On a small combat robot, two gear rims stand 2.5 mm ahead of the nylon gear housing's front face. The robot rides nose down, so that this face leans 6° forward. A guard on that face must meet a flat-fronted opponent before the gears do. The datum is a tenon on the face, 2.6 mm wide, 3.6 mm high and 3 mm long. The rims stand furthest forward 19 mm above its centre, one of them 2 to 6 mm to its left and the other 12 to 18 mm to its right. A third gear turns 11.5 mm to the left, level with the guard, and a wedge plate begins 13 mm ahead of the face. It takes knocks from a 150 g robot and no steady load; every gram counts. Yearly need: 10.

A block 7 mm deep does the job: its front stands 4.5 mm ahead of the gear rims, measured square to the face, and leaves 6 mm to the wedge plate. The rims stand furthest forward 14 mm above the block's top, so the lean takes 1.5 mm of that lead against an upright front; 3 mm remain. It is 22 mm wide and 10.5 mm high, and it reaches 9 mm left of the tenon, short of the third gear, and 13 mm to the right.

PA12 printed in powder is tough enough for knocks and needs no tooling for ten pieces. The tenon's socket has 0.1 mm of clearance each side and is 3.2 mm deep, for epoxy. The block stays solid round it. The far end is hollowed from beneath to 1.2 mm walls, which saves a third of a gram, and the open underside lets the loose powder out.

Three studs at 8 mm pitch and a shallow groove round the block follow the look of toy bricks.

The model, in build123d:

```python
"""Gear guard. The origin is on the housing's face, at the middle of the block's bottom edge; x points ahead, y left and z up. The tenon's centre is at y = 2.05, z = 5.25."""

from build123d import *

SLIP = 0.2  # clearance of printed and laser-cut fits
STUD_D, STUD_H, STUD_PITCH = 4.8, 1.7, 8
SEAM = 0.4  # the line between two courses of bricks
RIGHT_WALL_IN = 7.2
WALL_OUT = 12.7
TENON, TENON_L = (2.6, 3.6), 3
GUARD_W, GUARD_L, GUARD_H, GUARD_WALL = 7, 22, 10.5, 1.2
GUARD_Y = -12

tenon_y = -(RIGHT_WALL_IN + WALL_OUT) / 2 - GUARD_Y
with BuildPart() as guard:
    Box(GUARD_W, GUARD_L, GUARD_H, align=(Align.MIN, Align.CENTER, Align.MIN))
    with Locations((GUARD_W / 2, 0, GUARD_H)):
        with GridLocations(0, STUD_PITCH, 1, 3):
            Cylinder(STUD_D / 2, 2 * STUD_H)
    with BuildSketch(Plane.XY.offset(GUARD_H / 3)):
        with Locations((GUARD_W / 2, 0)):
            Rectangle(GUARD_W + 1, GUARD_L + 1)
            Rectangle(GUARD_W - SEAM, GUARD_L - SEAM, mode=Mode.SUBTRACT)
    extrude(amount=-SEAM, mode=Mode.SUBTRACT)
    with Locations((GUARD_W / 2, -GUARD_L / 2 + GUARD_WALL, 0)):  # hollow beneath
        Box(GUARD_W - 2 * GUARD_WALL, STUD_PITCH, GUARD_H - GUARD_WALL, align=(Align.CENTER, Align.MIN, Align.MIN), mode=Mode.SUBTRACT)
    with Locations((0, tenon_y, GUARD_H / 2)):
        Box(2 * (TENON_L + SLIP), TENON[0] + SLIP, TENON[1] + SLIP, mode=Mode.SUBTRACT)

result = guard.part
```
